The lower half of a drone's fuselage; 60 a year. Datum: nose tip, x aft, z up from the joint with the top shell.
- Top shell's edge: half width 102 mm to x 660, 94 mm at x 965, rounding to a closed nose over the first 280 mm. A firewall closes the rear at x 965.
- A landing-gear plate, 112 mm wide and 10 mm thick, is bonded inside at z −70, x 704 to 887, between two frames. It has two windows: x 714 to 808, y ± 43, and x 823 to 877, y ± 30. Four M6 bolts at x 850 ± 28, y ± 42 clamp a flat gear bow against the outside.
- A camera drops out downwards at x 370: ball 106 mm across, plate 126 × 102 mm. Four M3 screws at ± 76, ± 42 from its centre hold it.
- A 16 mm steering stem turns at x 124.
- At x 492: height sensor nose 16 × 36 mm on the centreline, arming plug 40 × 20 mm at y −46 with M3 screws 28 mm either side.
- Two M6 switches at x 276, y ± 26.
- Rain and spilt petrol must drain at the bays' low points: x 154, 562, 722 and 899.

The gear bow and the camera mount from below and need a flat seat. So the underside is one flat at z −72, about 125 mm wide amidships, with rounded flanks.

Vacuum-formed PC-ABS suits 60 open shells a year on a one-sided tool. The sides lean in by 2° to release. The wall is 2 mm; it needs no more at the gear, where it is only squeezed between bow and plate. Polyurethane paint keeps petrol off the plastic.

All openings lie in the flat or at its front edge, so a router cuts them from one side. The camera opening joins a 130 × 106 mm rectangle, 2 mm clear of the plate all round, to a 114 mm circle, 4 mm clear of the ball. The stem gets an 18 mm hole. Arming plug and sensor have 0.2 mm clearance a side. Four 6 mm holes on the centreline, at x 154, 562, 722 and 899, drain the bays. At the gear plate the hole at x 722 empties only the front window; alone it would leave petrol up to 10 mm deep in the rear window and in the strip along each side of the plate. So three more holes of 5 mm drain these: one at x 826.5 on the centreline, just ahead of the bow, and two at x 709, y ± 59.

CAD program (CadQuery, mm):

```python
"""Belly."""

import math
import cadquery as cq

CLEAR = {2: 2.4, 3: 3.4, 4: 4.5, 5: 5.5, 6: 6.6}  # clearance holes
DRAFT = 2
FUSELAGE = [(0, 102, 121, -78, 2.2, 2.4), (290, 102, 121, -78, 2.5, 3.2), (400, 102, 119, -78, 2.6, 3.2), (560, 102, 111, -78, 2.8, 3.2),
            (660, 102, 101, -78, 3, 3.2), (820, 101, 93, -78, 3.3, 3.2), (965, 94, 85, -78, 3.5, 3.2), (1060, 82, 75, -70, 3.4, 3.2), (1190, 52, 58, -44, 3, 3.2)]
NOSE_PLAN, NOSE_CHIN = 280, 205  # lengths over which the nose rounds off
SHELL = 2
BELLY_Z = -72
FLOOR_Z = BELLY_Z + SHELL
FIREWALL_X = 965
DRAIN_X, DRAIN_D = (154, 562, 722, 899), 6  # at the low end of each bay
GEAR_DRAINS, GEAR_DRAIN_D = ((826.5, 0), (709, -59), (709, 59)), 5  # in the gear plate's rear window and along its sides
ARMING_AT, MASTER_AT, SWITCH_AT, LIDAR_AT = (492, -46), (276, -26), (276, 26), (492, 0)
ARMING_WINDOW = (40.4, 20.4)
ARMING_SCREW = 28
BOW_X = 850
CLAMP_Y = 42
CLAMP_BOLT_X = 28
STEM_X = 124
CAMERA_X = 370
CAMERA_HOLE = 114
CAMERA_OPENING = (130, 106)
SEAT_SCREW = (76, 42)


def sin(angle):
    return math.sin(math.radians(angle))


def cos(angle):
    return math.cos(math.radians(angle))


def corners(x, y):
    return [(i * x, j * y) for i in (-1, 1) for j in (-1, 1)]


def faired(rows, x):
    """The row at station x, on curves that pass through the given rows and never overshoot them."""
    k = min(max(sum(row[0] <= x for row in rows) - 1, 0), len(rows) - 2)
    step = rows[k + 1][0] - rows[k][0]
    t, out = (x - rows[k][0]) / step, []
    for i in range(1, len(rows[0])):
        before, rate, after = ((rows[j + 1][i] - rows[j][i]) / (rows[j + 1][0] - rows[j][0]) for j in (max(k - 1, 0), k, min(k + 1, len(rows) - 2)))
        p, q = (2 * rate * other / (rate + other) if rate * other > 0 else 0 for other in (before, after))
        out.append((1 + 2 * t) * (1 - t) ** 2 * rows[k][i] + t * t * (3 - 2 * t) * rows[k + 1][i] + step * t * (1 - t) * ((1 - t) * p - t * q))
    return out


def rounding(distance, length):
    """What is left of a size at this distance from an end that rounds off over length."""
    return math.sqrt(1 - (1 - min(max(distance, 1e-4) / length, 1)) ** 2)


def arch(half, high, fullness, turn):
    """A point of a half section, turn 0 to 180; its sides lean in by the draft."""
    r = (abs(cos(turn)) ** fullness + abs(sin(turn)) ** fullness) ** (-1 / fullness)
    return (half - sin(DRAFT) * abs(high) * r * sin(turn)) * r * cos(turn), high * r * sin(turn)


def lower_hull(x, turn):
    half, _, bottom, _, fullness = faired(FUSELAGE, x)
    return cq.Vector(x, *arch(half * rounding(x, NOSE_PLAN), bottom * rounding(x, NOSE_CHIN), fullness, turn))


def inward(x, turn):
    """The unit normal that points into the hull."""
    here = lower_hull(x, turn)
    along = lower_hull(x + 0.01, turn) - here
    around = lower_hull(x, min(turn + 0.1, 180)) - lower_hull(x, max(turn - 0.1, 0))
    normal = along.cross(around).normalized()
    middle = (lower_hull(x, 0) + lower_hull(x, 180)) * 0.5
    return normal if normal.dot(middle - here) > 0 else normal * -1


def under(x, turn, wall):
    """The point at station x that lies one wall inside the hull."""
    if not wall:
        return lower_hull(x, turn)
    station = x
    for _ in range(3):
        normal = inward(station, turn)
        station = x - wall * normal.x
    point = lower_hull(station, turn) + normal * wall
    return cq.Vector(x, point.y, point.z)


def hoop(x, wall=0, count=16):
    """Points of a half section, from seam to seam."""
    points = [under(x, 180 * k / count, wall) for k in range(count + 1)]
    for k in (0, -1):
        points[k] = cq.Vector(x, points[k].y, 0.4 if wall else 0)
    return points


def hull_stations(wall, past):
    """Stations that crowd toward the rounded end."""
    return [wall + (FIREWALL_X + past - wall) * ((k + 0.7) / 36.7) ** 2 for k in range(37)]


def half_body(wall=0):
    """The half hull as a solid; with wall, the room inside it, which reaches past the seam and the open end."""
    wires = []
    for x in hull_stations(wall, 1 if wall else 0):
        points = hoop(x, wall)
        curve = cq.Edge.makeSpline(points, parameters=list(range(len(points))))
        wires.append(cq.Wire.assembleEdges([curve, cq.Edge.makeLine(points[0], points[-1])]))
    return cq.Workplane(obj=cq.Solid.makeLoft(wires))


def block(x, y, z):
    """A box between two values on each axis."""
    return cq.Workplane("XY", origin=(x[0], y[0], z[0])).box(x[1] - x[0], y[1] - y[0], z[1] - z[0], centered=False)


ARMING_SCREWS = [(ARMING_AT[0] + side * ARMING_SCREW, ARMING_AT[1]) for side in (-1, 1)]
BELLY_HOLES = [((STEM_X, 0), 18), (MASTER_AT, 6.2), (SWITCH_AT, 6.2), *(((x, 0), DRAIN_D) for x in DRAIN_X), *((at, GEAR_DRAIN_D) for at in GEAR_DRAINS), *((at, CLEAR[3]) for at in ARMING_SCREWS),
               *(((CAMERA_X + x, y), CLEAR[3]) for x, y in corners(*SEAT_SCREW)), *(((BOW_X + x, y), CLEAR[6]) for x, y in corners(CLAMP_BOLT_X, CLAMP_Y))]
LIDAR_WINDOW = (16.4, 36.4)


def round_opening(at, d):
    return cq.Workplane("XY", origin=(*at, BELLY_Z - 1)).circle(d / 2).extrude(10)


def window(at, size, radius):
    return cq.Workplane("XY", origin=(*at, BELLY_Z - 1)).rect(*size).extrude(10).edges("|Z").fillet(radius)


def belly_openings():
    openings = (
        round_opening((CAMERA_X, 0), CAMERA_HOLE)
        .union(window((CAMERA_X, 0), CAMERA_OPENING, 11))
        .union(window(ARMING_AT, ARMING_WINDOW, 4))
        .union(window(LIDAR_AT, LIDAR_WINDOW, 3.5))
    )
    for at, d in BELLY_HOLES:
        openings = openings.union(round_opening(at, d))
    return openings


room = half_body(SHELL).cut(block((0, 1100), (-120, 120), (-100, FLOOR_Z)))

result = (
    half_body()
    .cut(block((0, 1100), (-120, 120), (-100, BELLY_Z)))
    .cut(room)
    .cut(belly_openings())
)
```
